A steering arm turns the two front wheels of a rice transplanter, each through a link with a ball joint at both ends. The ball centres are 534 mm apart with the wheels straight. The joints are bought rod ends with M10 male threads: each has a shoulder 30 mm from its ball centre and 18 mm of thread beyond. Design the piece between them. If one wheel jams against a stone, the servo can push or pull this link with 12 kN at full lock, where the link has its shortest lever on the arm. It runs in the open at the front, about half a metre up, where stones and stubble can strike it, and 400 are needed a year.

Push is the harder case, because a long thin rod buckles. I take 18 mm round bar. Over 534 mm between balls it buckles at π² x 210,000 x 5,153 / 534² = 37 kN, three times the 12 kN load.

The length is the ball distance less 30 mm at each end, and less 7 mm for a lock nut and setting: 467 mm. Each end is tapped M10, 20 mm deep, so at one end the rod end's 18 mm of thread goes fully in and its shoulder seats on the bar. Round the thread 4 mm of wall remains, and the section there sees only about 68 MPa.

Mild steel would carry that. I choose 42CrMo4 for its higher yield, since a rod bent by a stone would put the wheels out of line. The bar is sawn, drilled and tapped, with no other machining.

The 7 mm are there because a link with both shoulders screwed home can't be set. The two rings would stop at a chance angle to each other, though the ball joints need them nearly in line, and nothing would adjust the alignment of the wheels. So the other rod end takes a thin M10 lock nut, 5 mm high, against the bar, with 2 mm to spare for setting. That end keeps 11 mm of thread in the bar, and half turns set the length in steps of 0.75 mm: two shorter, or one longer with 10 mm of thread still in.

CAD program (CadQuery, mm):

```python
"""Tie rod."""

import math
import cadquery as cq

PITCH = 1.5
FRONT_R = 325
KINGPIN_X = 470
RAKE = math.radians(16)
COLUMN_FOOT = (0, -300, 600)
STEER_CENTRES = 138
SWIVEL_TOP = 130
PITMAN_Z = -53
PITMAN_BALL = (-135, 20)
ARM_BALL = (40, 110)
BALL_HIGH = 22

COLUMN = cq.Plane(
    origin=COLUMN_FOOT,
    xDir=(0, math.cos(RAKE), -math.sin(RAKE)),
    normal=(0, math.sin(RAKE), math.cos(RAKE)),
)


def tie_rod_ends():
    """The centres of both balls."""
    inner = COLUMN.toWorldCoords((STEER_CENTRES + PITMAN_BALL[0], -PITMAN_BALL[1], PITMAN_Z - BALL_HIGH))
    outer = cq.Vector(KINGPIN_X + ARM_BALL[0], -ARM_BALL[1], FRONT_R + SWIVEL_TOP + 10 + BALL_HIGH)
    return inner, outer


def tapped_bar(size, length, d, *ends):
    """A round bar with a thread in the end faces given."""
    bar = cq.Workplane("XY").circle(size / 2).extrude(length)
    for end in ends:
        # A blind thread, drilled two pitches deeper.
        bar = bar.faces(end).workplane().hole(d, 2 * d)
        bar = bar.faces(end).workplane().hole(d - PITCH, 2 * d + 2 * PITCH)
    return bar


inner, outer = tie_rod_ends()
length = (outer - inner).Length - 60 - 7  # 7 mm at one end for a lock nut and setting

result = tapped_bar(18, length, 10, "<Z", ">Z")
```
